A dark camera cabinet needs its right side wall, which also carries one pivot of a drop-down door. Sizes are from the cabinet's rear edge and the deck it stands on.

- Brow, roof and back are one sheet, welded against the inner face. Its outside runs from (259, 228) through (247, 308), rounded 161 mm, to (177, 349) and back to (0, 349).
- The door frame leans back 4.5° from (256, 0) to (238, 228).
- The door turns on a 6 mm shoulder at (271.1, 12.2). The door's side is 1.3 mm inside this wall, with a 0.8 mm washer between.
- A hand's 50 N on the open door makes its two stays pull 50 x 214 / 72 = 150 N; allow 75 N on this pivot.
- A hollow cover, 42 mm deep, hides the outside. It is screwed on from within at (22, 33), (22, 288), (177, 218) and (212, 33).
- A light board sits inside on two M3 points at (80, 53) and (180, 53).
- Deck screws are M4, at 52 and 222 mm, 15 mm outside the wall.
- No room light may enter. 300 a year.

Besides closing the chamber, this wall has to place the door's pivot, which lies some 16 mm ahead of the door frame. One sheet of 1.21 mm DC01 steel does both. It is laser-cut with a single bend, so the odd outline costs no tool at 300 a year.

The outline follows the outside of brow, roof and back, so their edges butt against this wall and are welded. In front it follows the frame's 4.5° lean.

A rounded ear, 16 mm high, carries the pivot in a 6.3 mm hole with 4.8 mm of steel round it. The 75 N gives 75 / (6 x 1.21) = 10 MPa of bearing pressure, so the sheet needs no bush. The ear starts 4.2 mm above the deck, clear of the bend.

The foot turns outward by 22 mm. Its two screws are then driven from above, outside the dark chamber, and vanish under the cover. The light board's standoffs are clinched, and the heads of the cover's screws close their 4 mm holes. Cut edges are broken 0.3 mm for the hands.

The model, in OpenSCAD:

```openscad
// Right side. The cabinet's rear edge is at x = -127, the top of the deck at z = 97.

$fn = 96;

T = 1.21;
BEND = 1.5;
EDGE_BREAK = 0.3; // brushed on the panels whose cut edges a hand meets
M4_CLEAR = 4.5;
M3_CLINCH = 4.2;
SIDES = [-1, 1];
DECK = 97;
BASE_FRONT = 129;
SIDE = 136;
BACK = -127;
ROOF = 446;
LINTEL = 325;
FOOT = 22;
INSIDE = SIDE - T;
BROW = [[132, LINTEL], [120, 405, 160], [50, ROOF]];
LEAN = 4.5;
LIGHT_Z = 150;
LIGHT_PITCH = 100;
PIVOT = [16, 11];
PIVOT_HOLE = 6.3;
AXIS = 3;
CHEEK_POINTS = [[-105, 130], [-105, 385], [50, 315], [85, 130]];
SAG = 0.005; // of the facets along a rounded corner
eps = 0.01;

// The leaning front edge at height z.
function front(z) = [BASE_FRONT - (z - DECK) * tan(LEAN), z];

// The outer radii of a sheet that is folded along points.
function skin(points) = [for (p = points) [p[0], p[1], (len(p) > 2 ? p[2] : BEND) + T]];

// One corner of a counterclockwise outline, moved inwards by inset.
function corner(before, p, after, inset) =
    let (
        u = [p[0] - before[0], p[1] - before[1]],
        v = [after[0] - p[0], after[1] - p[1]],
        turn = atan2(u[0] * v[1] - u[1] * v[0], u * v),
        start = atan2(u[1], u[0]) - 90,
        n1 = [cos(start), sin(start)],
        n2 = [cos(start + turn), sin(start + turn)],
        miter = (n1 + n2) / (1 + n1 * n2),
        tip = [p[0], p[1]],
        size = len(p) > 2 ? p[2] : 0,
        r = turn > 0 ? size : -size
    )
    size == 0 ? [tip - inset * miter] :
    let (steps = ceil(abs(turn) / (2 * acos(1 - SAG / size))))
    [for (k = [0:steps])
        let (a = start + turn * k / steps)
        tip - r * miter + (r - inset) * [cos(a), sin(a)]];

// A polygon; a third number rounds that corner.
function outline(points, inset = 0) =
    let (n = len(points))
    [for (i = [0:n - 1])
        each corner(points[(i + n - 1) % n], points[i], points[(i + 1) % n], inset)];

// A flat sheet with both rims of its cut faces broken.
module panel(points) {
    levels = [[0, EDGE_BREAK], [EDGE_BREAK, 0], [T - EDGE_BREAK, 0], [T, EDGE_BREAK]];
    n = len(outline(points));
    polyhedron(
        points = [for (level = levels) for (p = outline(points, level[1])) [p[0], p[1], level[0]]],
        faces = concat(
            [[for (i = [0:n - 1]) i]],
            [[for (i = [n - 1:-1:0]) 3 * n + i]],
            [for (k = [0:2]) for (i = [0:n - 1])
                [k * n + i, (k + 1) * n + i, (k + 1) * n + (i + 1) % n]],
            [for (k = [0:2]) for (i = [0:n - 1])
                [k * n + i, (k + 1) * n + (i + 1) % n, k * n + (i + 1) % n]]
        )
    );
}

// The part of a panel that lies past the bend, which ends at y = start.
module leg(points, start) {
    intersection() {
        panel(points);
        translate([-250, start - eps, -1]) cube([500, 500, T + 2]);
    }
}

// The quarter turn between wall and foot, from x = BACK to x = end.
module bend(end) {
    inner = BEND;
    outer = BEND + T;
    c = EDGE_BREAK;
    translate([0, SIDE + BEND, DECK + T + BEND])
        rotate([90, 0, 90])
            rotate([0, 0, 180])
                rotate_extrude(angle = 90)
                    polygon([
                        [inner + c, BACK], [outer - c, BACK],
                        [outer, BACK + c], [outer, end - c],
                        [outer - c, end], [inner + c, end],
                        [inner, end - c], [inner, BACK + c]
                    ]);
}

module wall_hole(x, z, d) {
    translate([x, SIDE + 1, z]) rotate([90, 0, 0]) cylinder(d = d, h = T + 2);
}

pivot = [
    BASE_FRONT + PIVOT[0] * cos(LEAN) - PIVOT[1] * sin(LEAN),
    DECK + PIVOT[0] * sin(LEAN) + PIVOT[1] * cos(LEAN)
];
ear_low = pivot[1] - 8;
ear_high = pivot[1] + 8;
ear_front = pivot[0] + 8;
edge = [front(ear_low), front(ear_high)];
frame_top = front(LINTEL);

wall = concat(
    [
        [BACK, DECK],
        [edge[0][0], DECK],
        edge[0],
        [ear_front, ear_low, 7],
        [ear_front, ear_high, 7],
        [edge[1][0], edge[1][1], BEND],
        [frame_top[0], frame_top[1], BEND],
        BROW[0]
    ],
    skin([BROW[1], BROW[2], [BACK, ROOF]])
);
foot = [
    [BACK, INSIDE],
    [edge[0][0], INSIDE],
    [edge[0][0], SIDE + FOOT],
    [BACK, SIDE + FOOT]
];

difference() {
    union() {
        translate([0, SIDE, 0]) rotate([90, 0, 0]) leg(wall, DECK + T + BEND);
        bend(edge[0][0]);
        translate([0, 0, DECK]) leg(foot, SIDE + BEND);
    }
    wall_hole(pivot[0], pivot[1], PIVOT_HOLE);
    for (x = [-75, 95])
        translate([x, SIDE + 15, DECK - 1]) cylinder(d = M4_CLEAR, h = T + 2);
    for (p = CHEEK_POINTS)
        wall_hole(p[0], p[1], 4);
    for (s = SIDES)
        wall_hole(AXIS + s * LIGHT_PITCH / 2, LIGHT_Z, M3_CLINCH);
}
```
